- Mounts a servo motor on the back of a strain-wave gear.
- Gear side: a 67 mm pilot standing 4 mm out of the rear face; a 107 mm flange with eight through holes for M5 on a 96 mm circle, the first at 22.5°. The gear bolts to its housing through these.
- Motor side: 80 mm square, pilot 70 x 3 mm, four M6 screws on a 90 mm circle at 45°.
- The wave generator, 61 mm across, is fixed on the motor's shaft first and goes in with it. Its hub ends 18 mm behind the gear's face and mustn't touch the motor.
- A cable splitter, 42 x 20 mm with two M4 holes 16 mm apart, needs a seat on top.
- Torque up to 2.7 N m. Cavity 134 mm wide. 40 needed yearly.

Alignment matters here, hardly strength, so this is a turned disc of 6061, 120 mm across, with both pilot seats on one axis: 67 mm for the gear, 70 mm for the motor.

The wave generator's hub ends 18 mm back and the motor's pilot stands 3 mm forward. A thickness of 24 mm keeps 3 mm between them. The bore is 63 mm, so the 61 mm generator passes through with the motor.

Eight M5 screws run through flange and gear into the housing. Their heads are sunk 5.5 mm, because the motor's square face reaches over the edges of their counterbores. The four M6 threads at 45° fall midway between them.

On top, a flat is milled 56 mm from the axis, with two M4 threads for the splitter.

CAD program (CadQuery, mm):

```python
"""Motor flange. Z = 0 is its face on the gear, Z runs toward the motor, and X is up."""

from math import cos, radians, sin
import cadquery as cq

PITCH = {4: 0.7, 5: 0.8, 6: 1, 8: 1.25, 10: 1.5, 16: 1.5, 20: 1.5, 25: 1.5, 27: 1.5}  # M16 and above are fine threads
CLEAR = {4: 4.5, 5: 5.5, 6: 6.6, 8: 9, 10: 11}
LEAD_IN = 0.5
LOCK_SERVO = (80, 140, 70, 90, 6)
SERVO_PILOT_L = 3
SERVO_ANGLES = range(45, 360, 90)
GEAR_PILOT_D = 67
GEAR_CIRCLE = 96
GEAR_ANGLES = [22.5 + 45 * k for k in range(8)]
FLANGE_D = 120
FLANGE_T = 24
FLANGE_BORE = 63
FLANGE_CBORE = (9.5, 5.5)
SPLITTER_R = 56
SPLITTER_XS = (-8, 8)
SPLITTER_THREAD = 8


def polar(circle, angles):
    return [(circle / 2 * cos(radians(a)), circle / 2 * sin(radians(a))) for a in angles]


def chamfered(points):
    """Corners (u, v), or (u, v, c) for one that is chamfered by c."""
    out = []
    for k, (u, v, *c) in enumerate(points):
        here = cq.Vector(u, v)
        ends = [here + (cq.Vector(*points[n % len(points)][:2]) - here).normalized() * c[0] for n in (k - 1, k + 1)] if c else [here]
        out += [(end.x, end.y) for end in ends]
    return out


def core(d):
    return round(d - PITCH[d] + 0.01, 1)


def tapped(body, d, depth):
    """A blind thread, drilled two pitches deeper."""
    return body.cboreHole(core(d), d, depth, depth + 2 * PITCH[d])


FLANGE_RECESS = FLANGE_T - SERVO_PILOT_L - 1
FLANGE_PROFILE = [(GEAR_PILOT_D / 2, 0, LEAD_IN), (FLANGE_D / 2, 0, LEAD_IN), (FLANGE_D / 2, FLANGE_T, LEAD_IN), (LOCK_SERVO[2] / 2, FLANGE_T, LEAD_IN), (LOCK_SERVO[2] / 2, FLANGE_RECESS),
                  (FLANGE_BORE / 2, FLANGE_RECESS), (FLANGE_BORE / 2, 8), (GEAR_PILOT_D / 2, 8)]

flange = (
    cq.Workplane("XZ")
    .polyline(chamfered(FLANGE_PROFILE))
    .close()
    .revolve(360, (0, 0, 0), (0, 1, 0))
    .copyWorkplane(cq.Workplane("XY", origin=(0, 0, FLANGE_T)))
    .pushPoints(polar(GEAR_CIRCLE, GEAR_ANGLES))
    .cboreHole(CLEAR[5], *FLANGE_CBORE)
    .pushPoints(polar(LOCK_SERVO[3], SERVO_ANGLES))
    .hole(6)
    .copyWorkplane(cq.Workplane("YZ", origin=(SPLITTER_R, 0, FLANGE_T / 2)))
    .rect(FLANGE_D, FLANGE_T)
    .cutBlind(FLANGE_D)
)
flange = tapped(flange.pushPoints([(x, 0) for x in SPLITTER_XS]), 4, SPLITTER_THREAD)

result = flange
```
